- First driver in a steering servo's gear train, turning at up to 19,000 rpm both ways.
- Datum: the shoulder on the motor shaft where its flat begins, z = 0.
- Shaft: 1.0 mm, flat 0.35 mm from the axis, ending at z = 2.0. The motor's bearing boss ends at z = -0.1.
- Up to z = 0.5 it turns inside a 4 mm hole.
- Mating wheel: nylon, 47 teeth, module 0.2, 20° pressure angle, 9.52 mm over the tips, z = 0.75 to 1.55; axles 5.6 mm apart. Ratio 5.2 to 1.
- Stall torque 1.0 N mm. It must not work its way off the shaft.
- Air from dry to damp; greased; 200,000 a year.

A ratio of 5.2 against 47 teeth gives nine teeth, and so few leave little material round a 1 mm shaft. The root circle is 1.5 mm across and the bore 0.98 mm, so the thinnest wall is 0.26 mm. Nylon fills that in the mould. A positive profile shift thickens the teeth at their roots.

The load is small: 1.0 N mm at a 0.9 mm pitch radius is 1.1 N. A D-shaped bore drives on the flat, with 0.02 mm of press on the diameter.

Below the teeth is a hub, 2.7 mm across and 0.5 mm high. The mating wheel overlaps it 0.25 mm above, so the pinion can't walk off the shaft. The hub also gives the mould a rim for the gate, away from the teeth.

The hub's face stands on the shoulder, which holds the pinion up at z = 0, 0.1 mm clear of the motor's boss. For that the bore's lead-in is D-shaped, 0.1 mm wide round the shaft but only 0.05 mm at the flat, and the hub covers 0.11 mm of the shoulder's 0.15 mm. A round lead-in would be 1.18 mm across at its mouth, wider than the shaft, so the pinion could sink 0.1 mm past the shoulder and rub on the boss.

Both gears swell in damp air, so the teeth are cut for 5.56 mm centres. The toothed length reaches past both faces of the wheel.

CAD program (CadQuery, mm):

```python
"""Motor pinion. The shaft's flat drives it. It stands on the flat's shoulder, at z = 0, and its hub lies under the mating wheel, so it can't walk off."""

import cadquery as cq
from math import acos, cos, hypot, pi, radians, sin, sqrt, tan

LEAD_IN = 0.3
LEAD_TAPER = 30
IDLER_CENTRES = 6.0
MOTOR_CENTRES = 5.6


class Mesh:
    def __init__(self, module, pinion, wheel, centres, face, shift, pinion_d, wheel_d):
        self.module, self.pinion, self.wheel, self.centres = module, pinion, wheel, centres
        self.face, self.shift, self.pinion_d, self.wheel_d = face, shift, pinion_d, wheel_d


SWELL = 0.04  # the first mesh is nylon, and is cut for centres so much closer than its axles: it grows into them in room air
MESHES = [Mesh(0.2, 9, 47, MOTOR_CENTRES - SWELL, 0.8, 0.5, 2.36, 9.52), Mesh(0.2, 11, 49, IDLER_CENTRES, 1.2, 0.45, 2.76, 10.0),
          Mesh(0.28, 11, 32, IDLER_CENTRES, 2.0, 0.3, 3.8, 9.25), Mesh(0.32, 9, 28, IDLER_CENTRES, 4.2, 0.45, 3.75, 9.5)]
PRESSURE_ANGLE = 20
BACKLASH, TIP_ROOM = 0.1, 0.25  # in modules
PINION_H = 1.8
PINION_HUB_D = 2.7
PINION_HUB_H = 0.5
KEY_PRESS = 0.02
BORE_LEAD = 0.1
MOTOR_SHAFT_D = 1.0
MOTOR_SHAFT_FLAT = 0.35


def polar(r, angle):
    return r * cos(angle), r * sin(angle)


def d_outline(diameter, flat):
    """A circle with one flat, toward +x."""
    r = diameter / 2
    y = sqrt(r ** 2 - flat ** 2)
    return cq.Workplane("XY").moveTo(flat, -y).lineTo(flat, y).threePointArc((-r, 0), (flat, -y)).close()


def involute(angle):
    return tan(angle) - angle


def radii(mesh, wheel):
    """Root and tip radius of a mesh's wheel or pinion."""
    own, mate = (mesh.wheel_d, mesh.pinion_d) if wheel else (mesh.pinion_d, mesh.wheel_d)
    return mesh.centres - mate / 2 - TIP_ROOM * mesh.module, own / 2


def toothing(mesh, wheel, toward):
    """Involute teeth with fully rounded roots. A pinion points a tooth, and a wheel a gap, at its mate, which lies at the angle toward."""
    teeth, mate_teeth = (mesh.wheel, mesh.pinion) if wheel else (mesh.pinion, mesh.wheel)
    root, tip = radii(mesh, wheel)
    pressure = radians(PRESSURE_ANGLE)
    base, mate_base = (mesh.module * z / 2 * cos(pressure) for z in (teeth, mate_teeth))
    working = acos((base + mate_base) / mesh.centres)
    both_shifts = (involute(working) - involute(pressure)) * (teeth + mate_teeth) / 2 / tan(pressure)
    thickness = pi / 2 + 2 * (both_shifts - mesh.shift if wheel else mesh.shift) * tan(pressure) - BACKLASH / 2
    half = lambda r: thickness / teeth + involute(pressure) - involute(acos(min(base / r, 1)))
    foot = hypot(base, max(mesh.centres * sin(working) - sqrt(radii(mesh, not wheel)[1] ** 2 - mate_base ** 2), 0))  # the mate's tip touches no lower
    lean = acos(base / foot)
    flank = [foot + (tip - foot) * f for f in (0, 0.15, 0.4, 0.7, 1)]
    step = 2 * pi / teeth
    first = radians(toward) + 0.5 * wheel * step
    outline = cq.Workplane("XY").moveTo(*polar(foot, first - half(foot)))
    for k in range(teeth):
        middle = first + k * step
        start, end = middle + half(foot), middle + step - half(foot)
        outline = (
            outline
            .spline([polar(r, middle - half(r)) for r in flank[1:]], includeCurrent=True)
            .threePointArc(polar(tip, middle), polar(tip, middle + half(tip)))
            .spline([polar(r, middle + half(r)) for r in flank[-2::-1]], includeCurrent=True)
            .spline(
                [polar(root, middle + step / 2), polar(foot, end)],
                tangents=[polar(-1, start - lean), polar(1, end + lean)],
                includeCurrent=True,
            )
        )
    return outline.close()


bore = MOTOR_SHAFT_D - KEY_PRESS
pinion = (
    cq.Workplane("XY")
    .circle(PINION_HUB_D / 2)
    .extrude(PINION_HUB_H)
    .union(toothing(MESHES[0], False, 180).extrude(PINION_H))
    .cut(d_outline(bore, MOTOR_SHAFT_FLAT - KEY_PRESS / 2).extrude(PINION_H))
    # The lead-in is half as wide at the flat, which leaves the hub a face to stand on the shoulder
    .cut(d_outline(bore + 2 * BORE_LEAD, MOTOR_SHAFT_FLAT - KEY_PRESS / 2 + BORE_LEAD / 2).extrude(LEAD_IN, taper=LEAD_TAPER))
)

result = pinion
```
